- Job: take up to 1.6 A from the end cell of a battery bay to a soldered wire or fuse leg.
- Datum: the cell's axis and the bay's end wall. The walls are 58.8 mm apart, and an equal contact presses on the cell's other end.
- Cell: AA, 49.2 to 50.5 mm long. It must keep contact at both lengths and through bumps.
- Slot in front of the wall, behind two lips at least 8.4 mm apart, so that the plate's back lies on the wall: 10.9 mm wide at the top, 11.2 mm at the foot and 0.45 mm deep, open below, up to a roof 7.5 mm above the axis. A hole in the roof, 3.8 by 1.1 mm, leads to the solder joint, 14.3 mm above the axis for the wire and 15.3 mm for the fuse leg.
- The door lies 7.6 mm below the axis.
- Dry indoor air; cells changed monthly.
- 20,000 a year.

Cell length varies by 1.3 mm, so travel matters more than force. A short, stiff tongue could go slack on a 49.2 mm cell. I use a long hairpin in 0.3 mm spring strip, stamped and folded in one tool, and nickel-plated because bare stainless steel is hard to solder.

The 6 mm wide leaf folds back from the plate's lower edge at 1.2 mm radius and runs up a 7 mm ramp to a round crown, over which cells slide in and out. Two slits 6 mm long free its back leg, so that springs too.

The leaf stands 5.55 mm high when free. The shortest cell leaves (58.8 − 49.2)/2 = 4.8 mm, still 0.75 mm of press. The longest leaves 4.15 mm and about 8 N, an estimate to be tested. At the fold that is 8.1 × 8.1 / (6 × 0.3²/6) = 730 MPa, within hard 301.

Barbs 0.15 mm proud bite into the slot. A tag 3.2 mm wide with a 1 mm hole passes the roof.

CAD program (build123d, mm):

```python
"""End contact.

The plate's back lies on z = 0, the bay's end wall, and its lower edge on y = 0, 4.8 below the cell's axis; y points up and z toward the cell.
The leaf is drawn as a 50.3 mm cell holds it, 4.25 high. It must be formed 5.55 high, with FREE_FOLD in place of LEAF_FOLD.
"""

import math
from build123d import *

STRIP_T, LEAF_W, LEAF_R, LEAF_L, LEAF_DROP = 0.3, 6, 1.2, 7, 1
LEAF_REACH, LEAF_PRESS = 4.25, 1.3  # a leaf stands so high on a cell, and so much higher when it is free: it presses on the shortest cell too
LEAF_CROWN, LEAF_TAIL = 100, 1.8  # the cell bears on a round crown; the tail meets the plate before the leaf can take a set
SLIT_W, SLIT_L = 0.6, 6  # beside each leaf, so that its back leg springs too
PLATE_TALL = 12.2
PLATE_W = 11
TAG_W = 3.2
TAG_L = 8.5
BARB_AT, BARB_L, BARB_OUT, TAG_HOLE_D, TAG_HOLE_AT = 7, 2, 0.15, 1, 1.6
LEAF_FOLD, FREE_FOLD = (180 - math.degrees(math.asin((reach - 2 * (LEAF_R + STRIP_T)) / LEAF_L)) for reach in (LEAF_REACH, LEAF_REACH + LEAF_PRESS))  # as it sits, and as it is formed
leaves = [0]
tag = True

half = (leaves[-1] - leaves[0] + PLATE_W) / 2
with BuildPart() as strip:
    with BuildSketch() as plate:
        Rectangle(2 * half, PLATE_TALL, align=(Align.CENTER, Align.MIN))
        for s in (1, -1):
            add(Face(Wire.make_polygon([(s * half, BARB_AT), (s * (half + BARB_OUT), BARB_AT), (s * half, BARB_AT + BARB_L)][::s])))
        if tag:
            Rectangle(TAG_W, PLATE_TALL + TAG_L, align=(Align.CENTER, Align.MIN))
            with Locations((0, PLATE_TALL + TAG_L - TAG_HOLE_AT)):
                Circle(TAG_HOLE_D / 2, mode=Mode.SUBTRACT)
        with Locations([(x, 0) for x in leaves]):
            Rectangle(LEAF_W, LEAF_DROP, align=(Align.CENTER, Align.MAX))
        with Locations([(x + s * (LEAF_W + SLIT_W) / 2, 0) for x in leaves for s in (1, -1)]):
            SlotOverall(2 * SLIT_L, SLIT_W, rotation=90, mode=Mode.SUBTRACT)
    extrude(amount=STRIP_T)
    for x in leaves:
        with BuildLine(Plane.YZ.offset(x)) as path:
            fold = JernArc((-LEAF_DROP, STRIP_T / 2), (-1, 0), LEAF_R + STRIP_T / 2, -LEAF_FOLD)
            ramp = Line(fold @ 1, fold @ 1 + LEAF_L * (fold % 1))
            crown = JernArc(ramp @ 1, ramp % 1, LEAF_R + STRIP_T / 2, -LEAF_CROWN)
            Line(crown @ 1, crown @ 1 + LEAF_TAIL * (crown % 1))
        with BuildSketch(Plane.XZ.offset(LEAF_DROP)):
            with Locations((x, STRIP_T / 2)):
                Rectangle(LEAF_W, STRIP_T)
        sweep(path=path.line)

result = strip.part
```
